The left side of a robot's sealed instrument box closes an area 284 mm long and 254 mm high. Lengths count aft from its middle, heights from the box's floor. The box's end plates are 6 mm thick and have M3 threads in their edges at ±139 mm, at heights of 20, 127 and 240 mm. Floor and top plates have M3 clear holes at ±45 mm, 10.5 mm in from the box's outer face, and inside, an instrument's foot begins 16 mm in from that face. A bracket for a tray is screwed on from outside with two M3 screws at -45 and +69 mm, 230 mm high; it passes on 50 N of sideways push from 128 mm above them. Rain and hosing must stay out. Ten are made a year.

I want no extra corner bars, so the sheet makes its own: 1.5 mm 5052 aluminium, laser-cut, with upper and lower edges bent in to flanges 15.5 mm wide. These meet floor and top as wide seams for sealant, and they stop 0.5 mm short of the instrument's foot.

The flanges are 271.6 mm long and fit between the end plates with 0.2 mm at each end. The sheet itself runs the full 284 mm and covers the plates' edges, where six clear holes take the screws. The slots that relieve the bends lie at those edges too, so the seam's sealant closes them.

In 1.5 mm of sheet an M3 thread has only three turns. Flanges and bracket holes therefore get 4.2 mm holes for press-in nuts. The bracket's two holes aren't symmetrical about the middle, which makes this a left-hand part. It is painted after bending.

The model, in CadQuery:

```python
"""Side panel."""

import cadquery as cq

CLEAR = {2.5: 2.9, 3: 3.4, 4: 4.5, 5: 5.5, 6: 6.6, 8: 9}  # ISO 273 medium
CLINCH_HOLE = 4.2
BOX_FRONT = -304
BOX_REAR = -20
BOX_Z = 240
BOX_H = 254
BOX_Y, BOX_L = (BOX_FRONT + BOX_REAR) / 2, BOX_REAR - BOX_FRONT
SHEET = 1.5
PANEL_T = 6
PANEL_SIDE_SCREWS = (20, 127, 240)
SEAM_W, SEAM_IN, SEAM_GAP, SEAM_SCREWS = 15.5, 10.5, 0.2, (-45, 45)  # the side's flanges are screwed and sealed to floor and top
BRIDGE_Y = -150
BRIDGE_SCREWS = (-57, 57)
BRIDGE_LOW_Z = 470


def moved(points, by):
    return [(x + by[0], y + by[1]) for x, y in points]


SIDE_HOLES = [(y, BOX_Z + h) for y in (BOX_FRONT + PANEL_T / 2, BOX_REAR - PANEL_T / 2) for h in PANEL_SIDE_SCREWS]
BRIDGE_HOLES = [(BRIDGE_Y + y, BRIDGE_LOW_Z) for y in BRIDGE_SCREWS]


def folded(width, high, thick, tip):
    """Sheet bent into a channel that opens downwards, at an inner radius of one thickness; the width is centred on x = 0."""
    inside = (
        cq.Workplane("XY", origin=(0, thick, tip))
        .box(width, high - 2 * thick, -tip, centered=(True, False, False))
        .edges("|X and >Z")
        .fillet(thick)
    )
    return (
        cq.Workplane("XY", origin=(0, 0, tip))
        .box(width, high, thick - tip, centered=(True, False, False))
        .edges("|X and >Z")
        .fillet(2 * thick)
        .cut(inside)
    )


def box_side(long, high, screws):
    """A sheet whose upper and lower edges are bent in between the end panels; z = 0 is the inside, y = 0 the foot."""
    flange, tip = long - 2 * (PANEL_T + SEAM_GAP), SHEET - SEAM_W
    web = (
        cq.Workplane("XY")
        .box(long, high, SHEET, centered=(True, False, False))
        .pushPoints([(0, 0), (0, high)])
        .rect(flange, 4 * SHEET)
        .cutBlind(SHEET)
        # the reliefs lie on the end panels' edges, in the seams' sealant
        .pushPoints([(e * (flange + SHEET) / 2, h) for e in (-1, 1) for h in (0, high)])
        .slot2D(6 * SHEET, SHEET, 90)
        .cutBlind(SHEET)
    )
    seam_holes = (
        cq.Workplane("XZ")
        .pushPoints([(x, SHEET - SEAM_IN) for x in screws])
        .circle(CLINCH_HOLE / 2)
        .extrude(-high)
    )
    return web.union(folded(flange, high, SHEET, tip)).cut(seam_holes)


side_holes = (
    cq.Workplane("XY")
    .pushPoints(moved(SIDE_HOLES, (-BOX_Y, -BOX_Z)))
    .circle(CLEAR[3] / 2)
    .extrude(SHEET)
)
bridge_holes = (
    cq.Workplane("XY")
    .pushPoints(moved(BRIDGE_HOLES, (-BOX_Y, -BOX_Z)))
    .circle(CLINCH_HOLE / 2)
    .extrude(SHEET)
)

result = box_side(BOX_L, BOX_H, SEAM_SCREWS).cut(side_holes).cut(bridge_holes)
```
